This part carries the rollers on one side of a forklift's lifting carriage. Heights are from the floor with the carriage down; x runs rearward from the rollers' centre line.

- Two bought rollers with M20 studs, 20 long, at heights 215 and 800. They seat, over 3 mm of shims, on a plane 234 from the truck's middle.
- Two crossbars of the carriage have their rear faces at x -70, at heights 263 to 363 and 544 to 644.
- A beam for the lift chains meets the part's inner side at 300 to 325, and lifts it with 9 kN.
- A fixed plate reaches 202 from the middle.
- The mast leaves heights 155 to 905 free.
- A switch with a range of 5, its face at x +45, must see the part at heights 180 to 880.

Each roller presses fore or aft with up to 15 kN. 80 a year.

It is a bracket first, but the switch decides its length. To be seen from 180 to 880, the rear edge runs straight between those heights, at x +42 and so 3 mm from the switch. With its corners of 10 the part reaches from 170 to 890. Both ends stay 15 mm clear of the mast.

I cut it from 25 mm S355 plate and weld it to crossbars and chain beam. That thickness gives the M20 studs 17 mm of thread straight in the plate, without nuts on the inside, and leaves 7 mm to the fixed plate.

The upper roller bends it most. From the upper crossbar's top edge the lever is 156: 15 kN × 156 mm on a section 112 deep gives 45 MPa. So the front edge can lean back above the crossbars, and below them too, which saves weight that the truck would otherwise lift.

The part in CadQuery (millimetres):

```python
"""Carriage cheek. Here x runs rearward from the truck's front axle, so the rollers' centre line lies at -207; y runs from the middle of the plate, and z from the floor."""

import cadquery as cq

PLATE = 20
MAST_X = -207
MAST_DEPTH = 130
MAST_BACK = MAST_X + MAST_DEPTH / 2
TIE_T = 25
INNER_LOW = 155
INNER_TOP = 1755
STROKE = 850
MAST_ROLLER_STUD = 20
CARRIAGE_ROLLER_Z = (215, 800)
OVERRUN = 15
FACE_X = -312
FACE_T = 15
FACE_Z = (250, 657)
CARRIAGE_BACK = FACE_X + FACE_T + PLATE
CHEEK_BACK = MAST_BACK - 23

front, back, top = CARRIAGE_BACK, CHEEK_BACK, INNER_TOP - STROKE - OVERRUN

result = (
    cq.Workplane("XZ")
    .polyline([
        (front + 25, INNER_LOW + OVERRUN),
        (back, INNER_LOW + OVERRUN),
        (back, top),
        (front + 35, top),
        (front, FACE_Z[1]),
        (front, FACE_Z[0]),
    ])
    .close()
    .pushPoints([(MAST_X, z) for z in CARRIAGE_ROLLER_Z])
    .circle(MAST_ROLLER_STUD / 2)
    .extrude(TIE_T / 2, both=True)
    .edges("|Y and (>X or >Z)")
    .fillet(10)
)
```
